Wet, gritty lay-flat hose, 316 mm wide and 10 mm thick, passes between two parallel rollers whose axes are 43 mm apart. They should wring it without jamming. This part is the roller's shell. It turns on plastic bushes, 28.9 mm outside and 20 mm long, pressed into its ends; each bush has a 2 mm collar that stays outside. The posts that carry the axle leave 366 mm between them. A snagged hose bears on one roller with about 3.4 kN. The vehicles need 120 shells a year.

Wringing sets the diameter: 43 mm less an 11 mm gap leaves 32 mm. The shell is 354 mm long. With both collars it takes 358 of the 366 mm and still overlaps the hose by 19 mm at each end.

I use 304 stainless tube with a 2 mm wall, since grit would soon wear through a coating. It is polished for the hose's sake. With 3.4 kN spread over the hose's width, bending at the middle is about 150 N m on 1,331 mm³, or 112 MPa, roughly half of yield.

Drawn tube isn't accurate enough inside for a press fit. Each end is therefore faced and bored to 28.8 mm, 22 mm deep, which grips the bush by 0.1 mm and leaves a 1.6 mm wall.

CAD program (build123d, mm):

```python
"""Roller tube."""

from build123d import *

GUIDE_D = 32
GUIDE_WALL = 2
GUIDE_L = 354
BUSH_L = 22
BUSH_SEAT = 28.8


def outline(points):
    """A polygon; a third number rounds that corner."""
    with BuildSketch() as sketch:
        flat = [p[:2] for p in points]
        clockwise = sum(a[0] * b[1] - a[1] * b[0] for a, b in zip(flat, flat[1:] + flat[:1])) < 0
        Polygon(*(flat[::-1] if clockwise else flat), align=None)
        for p in points:
            if len(p) > 2:
                fillet(sketch.vertices().sort_by_distance((*p[:2], 0))[0], p[2])
    return sketch.sketch


def symmetric(half):
    return half + [(r, -z) for r, z in half[::-1]]


TUBE_SEAT = [(r, GUIDE_L / 2 - depth) for r, depth in ((BUSH_SEAT / 2 + 0.5, 0), (BUSH_SEAT / 2, 0.5), (BUSH_SEAT / 2, BUSH_L), (GUIDE_D / 2 - GUIDE_WALL, BUSH_L + 1))]
profile = symmetric([(GUIDE_D / 2, GUIDE_L / 2), *TUBE_SEAT])
arc = 360

with BuildPart() as part:
    revolve(Plane.XZ * outline(profile), Axis.Z, arc)

result = part.part
```
